This piece holds the left end of the robot's lower arm on the shoulder. Datum: the arm's axis (x) at mid-width; y back, z up.

The shoulder has a flat face at x = -56 with M5 threads at (y, z) = (±38, -138), (-28, -112), (24, -114), and 4 mm dowels at (-40, -124) and (38, -125). The arm's end runs at x = -55 and holds a 40 x 52 x 7 bearing flush with it; the inner ring is 43.8 across. When the robot swings round at full torque, 1,100 N crosses the bearing fore and aft.

A 16 mm harness leaves the shoulder by a window, y ±14, z -128 to -103, climbs the outside and enters the arm along the axis. M3 fixings needed outside: cover (±38, -98), (±30, 30); clips (14, -90), (14, -40), (-31, -9); socket (-26, -43); earth (32, -61). The cover leaves y ±56 at the axis, ±54 at z = -99, and z = -147 below.

1,000 a year.

The bearing hub must stand true to the two dowels, so I mill plate and hub from one piece of 6061 and cut hub and dowel holes in one set-up. A casting would need the same milling.

The plate is 7 mm thick and 109 wide. With 1,100 N fore and aft at the hub, the section through the cable window and the upper screws sees about 1,100 x 112 / 12,000 = 10 MPa, so stiffness and thread depth set the thickness. The M3 threads are 4.5 deep.

The hub starts with a collar of 43 x 1. It spans the gap to the arm and touches only the bearing's inner ring. The seat is 40.004, a light press, with a chamfer to lead it in. A 32 mm bore lets the harness through and leaves a 4 mm wall.

The window is 28 wide and runs up to z = -94, 9 mm higher than the shoulder's, so that the harness can bend upward as it comes out. Dowel holes of 4.02 slide over their pins.

The part in CadQuery (millimetres):

```python
"""J2 carrier."""

import math
import cadquery as cq

SEAM_GAP = 1
CHEEK_IN = 56
CHEEK_LEDGE = -150


def polar(radius, degrees, centre=(0, 0)):
    return centre[0] + radius * math.cos(math.radians(degrees)), centre[1] + radius * math.sin(math.radians(degrees))


def arcs_round(circles):
    """Start, middle and end of each arc of a line drawn taut, anticlockwise, round circles (u, v, radius)."""
    leaving = [math.degrees(math.atan2(v2 - v1, u2 - u1) - math.acos((r1 - r2) / math.hypot(u2 - u1, v2 - v1)))
               for (u1, v1, r1), (u2, v2, r2) in zip(circles, [*circles[1:], circles[0]])]
    arcs = []
    for (u, v, r), start, end in zip(circles, [leaving[-1], *leaving], leaving):
        sweep = (end - start) % 360
        arcs.append([polar(r, start + sweep * share, (u, v)) for share in (0, 0.5, 1)])
    return arcs


def outline(plane, circles):
    """The closed wire along that line."""
    arcs = arcs_round(circles)
    wire = plane.moveTo(*arcs[-1][2])
    for start, middle, end in arcs:
        wire = wire.lineTo(*start).threePointArc(middle, end)
    return wire.close()


PITCH = {3: 0.5}
CLEAR = {5: 5.5}
LEAD_IN = 0.5
TAP_RUNOUT = 2.5
DRILL_POINT = 140


def tap(d, depth):
    """What a tapped hole takes away, going in along +X from the origin."""
    core = d - PITCH[d]
    drilled = depth + TAP_RUNOUT * (d - core)
    tip = drilled + core / 2 / math.tan(math.radians(DRILL_POINT / 2))
    return (
        cq.Workplane("XY")
        .polyline([(0, 0), (0, d / 2), (depth, d / 2), (depth, core / 2), (drilled, core / 2), (tip, 0)])
        .close()
        .revolve(360, (0, 0, 0), (1, 0, 0))
    )


BEARING = {"6808": (40, 52, 7)}  # bore, outside, width
HUB_D, SUPPORT_D, SUPPORT_W = BEARING["6808"]
SHAFT_FIT = 0.004
CARRIER_T = 7
J2_EARTH = (32, -61)
BUNDLE = dict(Large=16, Small=8)
CLIP_REACH = {size: d / 2 + 6 for size, d in BUNDLE.items()}
J2_CLIPS = [(0, -90), (0, -40)]
J2_LEAD_CLIP = (-41, -9)
TWIN_EAR = 15
J2_SOCKET = (-41, -43)
J2_CARRIER_SCREWS = [(-38, -138), (38, -138), (-28, -112), (24, -114)]
J2_CARRIER_DOWELS, J2_WINDOW = [(-40, -124), (38, -125)], (-14, 14, -128, -103)
LEFT_CHEEK_SCREWS = [(-38, -98), (38, -98), (-30, 30), (30, 30)]

out = -CHEEK_IN - CARRIER_T
axis = (0, 0)

slab = outline(
    cq.Workplane("YZ", origin=(out, 0, 0)),
    [(0, 0, 54.5), (-49, CHEEK_LEDGE + 7.5, 4), (49, CHEEK_LEDGE + 7.5, 4)],
).extrude(CARRIER_T)

# hub for the support bearing
hub = (
    cq.Workplane("YZ", origin=(-CHEEK_IN, 0, 0))
    .circle((HUB_D + 3) / 2)
    .extrude(SEAM_GAP)
    .faces(">X")
    .workplane()
    .circle((HUB_D + SHAFT_FIT) / 2)
    .extrude(SUPPORT_W)
    .faces(">X")
    .edges()
    .chamfer(LEAD_IN)
)

# cable way
piece = (
    slab.union(hub)
    .pushPoints([axis])
    .circle(32 / 2)
    .cutThruAll()
    .faces("<X")
    .edges(cq.selectors.NearestToPointSelector((out, 0, 0)))
    .chamfer(LEAD_IN)
)

# screws and dowels
piece = (
    piece.pushPoints(J2_CARRIER_SCREWS)
    .circle(CLEAR[5] / 2)
    .cutThruAll()
    .pushPoints(J2_CARRIER_DOWELS)
    .circle(4.02 / 2)
    .cutThruAll()
)

# cover, harness and earth screws
screw = tap(3, 4.5)
for y, z in [
    *LEFT_CHEEK_SCREWS,
    *(polar(CLIP_REACH["Large"], 0, clip) for clip in J2_CLIPS),
    J2_EARTH,
    polar(CLIP_REACH["Small"], 0, J2_LEAD_CLIP),
    polar(TWIN_EAR, 0, J2_SOCKET),
]:
    piece = piece.cut(screw.translate((out, y, z)))

# cable window
y0, y1, z0, z1 = J2_WINDOW[:3] + (J2_WINDOW[3] + 9,)
window = (
    cq.Workplane("YZ", origin=(out - 0.5, (y0 + y1) / 2, (z0 + z1) / 2))
    .rect(y1 - y0, z1 - z0)
    .extrude(CARRIER_T + 1)
    .edges("|X")
    .fillet(6)
)

result = piece.cut(window)
```
